Pilots of a toy quadcopter change its battery in the field, without tools. This door closes the rear of the battery bay. Datum: the hinge's vertical axis; the opening runs toward -x, and the cell lies toward -y.
- Opening: 9.5 mm high between floor and roof.
- Hinge holes: 1.8 mm, in roof and floor.
- Far side: a corner at x -27.8, y 0.5, with a pocket 1.1 mm deep ahead of it.
- The floor ends at y 2.
- Cell: 15 g, rear face at y -9.5. It must stay forward in a 1 m fall.
- The cell's leads go down through a slot in the floor between cell and door.
- The cell's pull tab, a film 8 mm wide and 0.2 mm thick, lies on the floor and runs out under the shut door.
- The door swings out by 120°, opens with one finger and can't be lost.
- 100,000 a year, and no budget for a separate spring.

With no separate spring, the latch has to be moulded in. A straight arm 9 mm long, all that fits before the cell, would be strained 1.5 x 1.1 x 1.35 / 9² = 2.8% at its stop, so it is a hairpin: 1.1 mm thick, running inward from the door, round a bend of 1.7 mm radius and back out past a barb to a tab. The barb bites 0.8 mm behind the corner.

Pushing the tab toward the hinge frees the barb, and the same push swings the door open. The door's own end stops the spring after 1.35 mm. I estimate 2 N to free it and 1.2% strain at the stop, both to be tested.

ABS is stiff enough for the panel. All of this is one outline drawn along the hinge's axis, so the mould needs no slide. Pins of 1.6 mm at top and bottom stay captive. A rib with a small pad ends 0.5 mm behind the cell and keeps it forward. The tab reaches down behind the floor's edge, where a finger finds it.

The part in build123d (millimetres):

```python
"""Battery door. About its hinge, shut; z = 0 lies 18 mm above the bay's floor."""

import math
from build123d import *

COVER_WALL = 1.1
DRAFT = 1.5
LEAD_IN = 0.3
CELL = (25, 42, 8.2)  # 802540 pouch with its protection circuit
BAY_FRONT = -21
BAY_ROOF = -8.5
TRAY_BOTTOM = -19.1
TRAY_REAR = 34
TRAY_FLOOR = TRAY_BOTTOM + COVER_WALL
CELL_Y = BAY_FRONT + 1.5 + CELL[1] / 2
CELL_REAR = CELL_Y + CELL[1] / 2
DOOR_PIN = (14.2, 32)
DOOR_PIN_D = 1.6
DOOR_T = 1.6
DOOR_FOOT, DOOR_TOP, DOOR_DRAFT = TRAY_FLOOR + 0.4, BAY_ROOF - 0.25, 0.5
CELL_STOP_X, CELL_STOP_W, CELL_STOP_T, CELL_PLAY = -17.5, 5, 1.2, 0.5  # a rib on the door, with a pad at its end, keeps the cell forward
LATCH_T, LATCH_BEND, LATCH_R = 1.1, (-24.1, -6.7), 1.7  # the bend's centre from the hinge, and its middle radius
JAMB, JAMB_PLAY, LATCH_CATCH = (-13.6, 32.5), 0.2, 0.8  # the corner that the barb hooks behind
BARB_ROOM, SILL_ROOM = 0.4, 0.3  # behind the barb and ahead of the tab: the barb swings rearward as it draws back, and the door gives way inward
LATCH_TAB = 6.5
LATCH_DROP = 3
LATCH_ROOM = 1.35


def turned(profile):
    """A solid of revolution about Z through (radius, height) corners."""
    return Solid.revolve(Face(Wire.make_polygon([(r, 0, z) for r, z in profile])), 360, Axis.Z)


def peg(d, tip, root):
    """A plain peg with a lead-in at its tip."""
    back = math.copysign(LEAD_IN, root - tip)
    return turned([(0, tip), (d / 2 - LEAD_IN, tip), (d / 2, tip + back), (d / 2, root), (0, root)])


def tapered(outline, wide, narrow, angle=DRAFT):
    """An outline drawn from one height to another, leaning in by angle."""
    face = outline.faces()[0].moved(Location((0, 0, wide)))
    face = face if face.normal_at().Z * (narrow - wide) > 0 else -face
    return Solid.extrude_taper(face, (0, 0, narrow - wide), angle) if angle else Solid.extrude(face, (0, 0, narrow - wide))


def oblong(length, width, radius=0, at=(0, 0)):
    with BuildSketch() as outline:
        with Locations(at):
            RectangleRounded(length, width, radius) if radius else Rectangle(length, width)
    return outline.sketch


(bend_x, bend_y), inner, outer = LATCH_BEND, LATCH_R - LATCH_T / 2, LATCH_R + LATCH_T / 2
jamb_x, jamb_y = JAMB[0] - DOOR_PIN[0], JAMB[1] - DOOR_PIN[1]
face, land, tooth, sill = jamb_x + JAMB_PLAY, jamb_y - BARB_ROOM, jamb_x - LATCH_CATCH, TRAY_REAR + SILL_ROOM - DOOR_PIN[1]
edge, stop = face + LATCH_T + LATCH_ROOM, CELL_REAR + CELL_PLAY - DOOR_PIN[1]
with BuildPart() as door:
    with BuildSketch() as plan:
        Rectangle(-edge, DOOR_T, align=(Align.MAX, Align.CENTER))
        # The rib and pad that keep the cell forward
        with Locations((CELL_STOP_X, stop)):
            Rectangle(CELL_STOP_T, -stop, align=(Align.CENTER, Align.MIN))
            Rectangle(CELL_STOP_W, CELL_STOP_T, align=(Align.CENTER, Align.MIN))
        # The hairpin: in from the door, round the bend, and out past the barb to the tab
        with BuildLine():
            Polyline((bend_x + outer, bend_y), (bend_x + outer, 0), (bend_x + inner, 0), (bend_x + inner, bend_y))
            ThreePointArc((bend_x + inner, bend_y), (bend_x, bend_y - inner), (bend_x - inner, bend_y))
            Polyline((bend_x - inner, bend_y), (face + LATCH_T, land), (face + LATCH_T, LATCH_TAB), (face, LATCH_TAB), (face, land),
                     (tooth, land), (tooth, land - 0.4), (face + 0.5, land - 2.6), (bend_x - outer, bend_y))
            ThreePointArc((bend_x - outer, bend_y), (bend_x, bend_y - outer), (bend_x + outer, bend_y))
        make_face()
    add(tapered(plan.sketch, DOOR_FOOT, DOOR_TOP, DOOR_DRAFT))
    # The tab reaches down behind the cover's floor, where a finger finds it and the door stops
    add(tapered(oblong(LATCH_T, LATCH_TAB - sill, 0, (face + LATCH_T / 2, (LATCH_TAB + sill) / 2)), DOOR_FOOT, DOOR_FOOT - LATCH_DROP, DOOR_DRAFT))
    knuckle = TRAY_FLOOR + 0.05
    add(turned([(0, knuckle), (1.1, knuckle), (1.1, DOOR_FOOT), (1, DOOR_TOP), (0, DOOR_TOP)]))
    add([peg(DOOR_PIN_D, DOOR_TOP + 1.5, DOOR_TOP), peg(DOOR_PIN_D, knuckle - 1.3, knuckle)])

result = door.part
```
